Yearly need: 300, three for each robot arm. These gears circle in the shoulder's reducer, between a 14-tooth sun and a fixed 124-tooth ring, both module 0.3 and 20°. The sun's profile shift is +0.3. The ring's tooth spaces are shaped as the teeth of an outside gear with a shift of -0.3.

All three sit on a carrier, 10.35 mm from the sun's axis and 120° apart. Each turns on a fixed pin through a bronze bush, 9 mm outside and 5 long. The space between the carrier's face and the pin's head is 5.2 mm. The bush, not the gear, should take the end thrust.

With the arm held level each mesh carries 22 N, and about twice that in ramps. Speed is low. The room is closed and filled with lithium grease.

Between a 14-tooth sun and a 124-tooth ring only (124 - 14)/2 = 55 teeth fit. The sun's +0.3 shift is answered by -0.3 here, which keeps the centres at 10.35. The gear is then 16.9 mm over its tips. Neighbours stand 17.9 apart, so they clear each other by 1 mm.

The face is 4.8 wide. The 5 mm bush stands 0.1 out of each side and takes the thrust. The bore is reamed to 9 for a press fit and leaves 3.3 mm of rim under the teeth.

The mesh with the small sun presses hardest, about 550 MPa while the arm is held, so the gear is 42CrMo4, quenched and tempered before cutting. That avoids hardening afterwards, which would distort teeth this fine. The teeth are hobbed with the blank held on its reamed bore, so they run true to the bush. They are thinned by 0.02 for play, and the gear is blackened.

The model, in build123d:

```python
"""Planet gear."""

import math
from build123d import *

EDGE_BREAK = 0.3
MODULE = 0.3
PLANET_TEETH = 55
GEAR_SHIFT = 0.3
BACKLASH = 0.02
PLANET_W = 4.8
PLANET_BORE = 9


def polar(r, angle):
    return r * math.cos(math.radians(angle)), r * math.sin(math.radians(angle))


def turned(*profile):
    """A solid of revolution about z, from (diameter, z) corners."""
    with BuildPart() as part:
        with BuildSketch(Plane.XZ):
            Polygon(*[(d / 2, z) for d, z in profile], align=None)
        revolve(axis=Axis.Z)
    return part.part


def solid_of(profile):
    """The same, closed to the axis at both ends."""
    return turned((0, profile[0][1]), *profile, (0, profile[-1][1]))


def chamfered_bore(d, z0, z1, at=(0, 0), low=EDGE_BREAK, high=EDGE_BREAK):
    """A hole with a lead-in at its mouths."""
    corners = [(d + 2 * low, z0)] * (low > 0) + [(d, z0 + low), (d, z1 - high)] + [(d + 2 * high, z1)] * (high > 0)
    return Pos(*at) * solid_of(corners)


def involute_flanks(module, teeth, shift, thinning, root_r, tip_r, turn=0):
    """For each tooth, the points of its rising and its falling flank; the first tooth points along the angle turn."""
    pressure = math.radians(20)
    base_r = module * teeth / 2 * math.cos(pressure)
    at_base = (math.pi / 2 + 2 * shift * math.tan(pressure) - thinning / module) / teeth + math.tan(pressure) - pressure
    start = max(root_r, base_r)
    radii = [root_r] * (root_r < start) + [start + (tip_r - start) * k / 3 for k in range(4)]
    rolls = [math.acos(min(base_r / r, 1)) for r in radii]
    halves = [math.degrees(at_base - math.tan(a) + a) for a in rolls]
    middles = [turn + 360 * k / teeth for k in range(teeth)]
    return [([polar(r, m - h) for r, h in zip(radii, halves)], [polar(r, m + h) for r, h in zip(radii, halves)][::-1]) for m in middles]


def gear_face(flanks):
    teeth = []
    for (rise, fall), (following, _) in zip(flanks, flanks[1:] + flanks[:1]):
        with BuildLine(mode=Mode.PRIVATE) as tooth:
            Spline(*rise)
            RadiusArc(rise[-1], fall[0], -math.hypot(*fall[0]))
            Spline(*fall)
            RadiusArc(fall[-1], following[0], -math.hypot(*fall[-1]))
        teeth += tooth.edges()
    with BuildSketch() as face:
        make_face(teeth)
    return face.sketch


def spur_face(teeth, shift):
    pitch_r = MODULE * (teeth / 2 + shift)
    return gear_face(involute_flanks(MODULE, teeth, shift, BACKLASH, pitch_r - 1.25 * MODULE, pitch_r + MODULE))


with BuildPart() as planet:
    extrude(spur_face(PLANET_TEETH, -GEAR_SHIFT), amount=PLANET_W)
    add(chamfered_bore(PLANET_BORE, 0, PLANET_W), mode=Mode.SUBTRACT)

result = planet.part
```
